Design the fixed core of a drone's outrunner motor, which holds the stator outside and two bearings inside. Heights count from the mounting face. Four M4 screws enter there on a 30 mm circle, up to 8 mm deep. The stator has a 38 mm bore and fills 10 to 28 mm; its windings hang up to 3.5 mm lower, from 21.6 mm radius outward. Its leads come down on one side at 23 to 28 mm radius, to 1.5 mm above the face. The bearings, 10 × 19 × 5 mm, sit at 5 to 10 and 27 to 32 mm, with a 1 mm wave washer under the upper one. The rotor pulls up with 79 N through the lower bearing, and the stator reacts up to 2.5 N m. Over the middle, the turning bell starts at 35 mm. Every gram flies; 1,600 are built a year.

Bearings and stator must share one axis, so their seats are turned from one piece of 6061-T6 bar; ducts, scallops and screw holes are milled afterwards.

The lower bearing enters from below and bears up against a shoulder at 10 mm, where the 19.02 mm bore narrows to 16. Lift presses it onto solid metal, not onto glue. The upper seat is 6 mm deep for bearing and wave washer, and its slip fit lets that bearing slide.

The stator is glued to a 37.92 mm seat and rests on a 41 mm shoulder, which stays inside the coils.

The foot is a flange 50 mm across and 3 mm thick. Four scallops cut it back to 21 mm radius, and one of them clears the leads.

Four curved ducts lighten the ring between bearings and stator. The M4 holes end at about 11.5 mm, so the ducts stay short beside them and lengthen from 13.5 mm up, where webs of about 1.6 mm remain.

CAD program (CadQuery, mm):

```python
"""Motor base."""

import math
import cadquery as cq

TAP_DRILL = {3: 2.5, 4: 3.3, 5: 4.2}
DRILL_POINT = 118
LEAD_IN = 0.4
GLUE_PLAY = 0.08
MOTOR_PCD = 30  # four M4, the usual face of 60 mm outrunners
MOTOR_SCREWS = [(MOTOR_PCD / 2 * math.cos(math.radians(a)), MOTOR_PCD / 2 * math.sin(math.radians(a))) for a in (45, 135, 225, 315)]
STATOR_BORE = 38
STATOR_FROM = 10
STATOR_H = 18
STATOR_TO = STATOR_FROM + STATOR_H
BEARING_D = 19
BEARING_W = 5
BEARINGS_Z, BEARING_SEAT_D = (5, 27), BEARING_D + 0.02  # a slip fit: the lower one takes retaining compound, which holds when the base is hot
WAVE_HIGH = 1
BASE_H = BEARINGS_Z[1] + BEARING_W
BASE_D, BASE_T, BASE_SHOULDER_D, BASE_NECK_D, BASE_BORE = 50, 3, 41, 22, 16
SCALLOP_R, SCALLOP_AT = 13, 34
DUCT_R, DUCT_W, DUCT_ARCS, DUCT_STEP = 14.5, 6.4, (32, 58), 13.5  # ducts through the stator seat, longer above the screws
BASE_THREAD, BASE_DRILLED = 9, 10.5


def half_section(points):
    """The face that is revolved about z, through points (radius, height)."""
    return cq.Workplane("XZ").polyline(points).close()


def blind_hole(d, depth, core, drilled):
    """A hole up from z = 0: d across to depth, then the drill's size and its point."""
    point = core / 2 / math.tan(math.radians(DRILL_POINT / 2))
    steps = [(d / 2, depth), (core / 2, depth)] if d != core else []
    section = half_section([(0, 0), (d / 2, 0), *steps, (core / 2, drilled), (0, drilled + point)])
    return section.revolve(360, (0, 0, 0), (0, 1, 0))


def base_section():
    seat, (low, high), e = (STATOR_BORE - GLUE_PLAY) / 2, BEARINGS_Z, LEAD_IN
    bore, shoulder = BEARING_SEAT_D / 2, BASE_SHOULDER_D / 2
    outside = [(BASE_D / 2, 0), (BASE_D / 2, BASE_T), (shoulder, BASE_T), (shoulder, STATOR_FROM), (seat, STATOR_FROM), (seat, STATOR_TO - e), (seat - e, STATOR_TO),
               (BASE_NECK_D / 2, STATOR_TO), (BASE_NECK_D / 2, BASE_H)]
    inside = [(bore + e, BASE_H), (bore, BASE_H - e), (bore, high - WAVE_HIGH), (BASE_BORE / 2, high - WAVE_HIGH), (BASE_BORE / 2, low + BEARING_W), (bore, low + BEARING_W), (bore, e), (bore + e, 0)]
    return outside, inside


def base_duct(arc, z):
    half = math.radians(arc / 2)
    inner, outer = DUCT_R - DUCT_W / 2, DUCT_R + DUCT_W / 2
    c, s = math.cos(half), math.sin(half)
    return (
        cq.Workplane("XY", origin=(0, 0, z))
        .moveTo(outer * c, -outer * s)
        .threePointArc((outer, 0), (outer * c, outer * s))
        .threePointArc((DUCT_R * c - DUCT_W / 2 * s, DUCT_R * s + DUCT_W / 2 * c), (inner * c, inner * s))
        .threePointArc((inner, 0), (inner * c, -inner * s))
        .threePointArc((DUCT_R * c - DUCT_W / 2 * s, -DUCT_R * s - DUCT_W / 2 * c), (outer * c, -outer * s))
        .close()
        .extrude(STATOR_TO - z)
    )


outside, inside = base_section()
base = half_section(outside + inside).revolve(360, (0, 0, 0), (0, 1, 0))
base = base.cut(cq.Workplane("XY").polarArray(SCALLOP_AT, 0, 360, 4).circle(SCALLOP_R).extrude(BASE_T))
for arc, z in zip(DUCT_ARCS, (0, DUCT_STEP)):
    duct = base_duct(arc, z)
    for angle in (0, 90, 180, 270):
        base = base.cut(duct.rotate((0, 0, 0), (0, 0, 1), angle))
screw_hole = blind_hole(4, BASE_THREAD, TAP_DRILL[4], BASE_DRILLED)
for x, y in MOTOR_SCREWS:
    base = base.cut(screw_hole.translate((x, y, 0)))

result = base
```
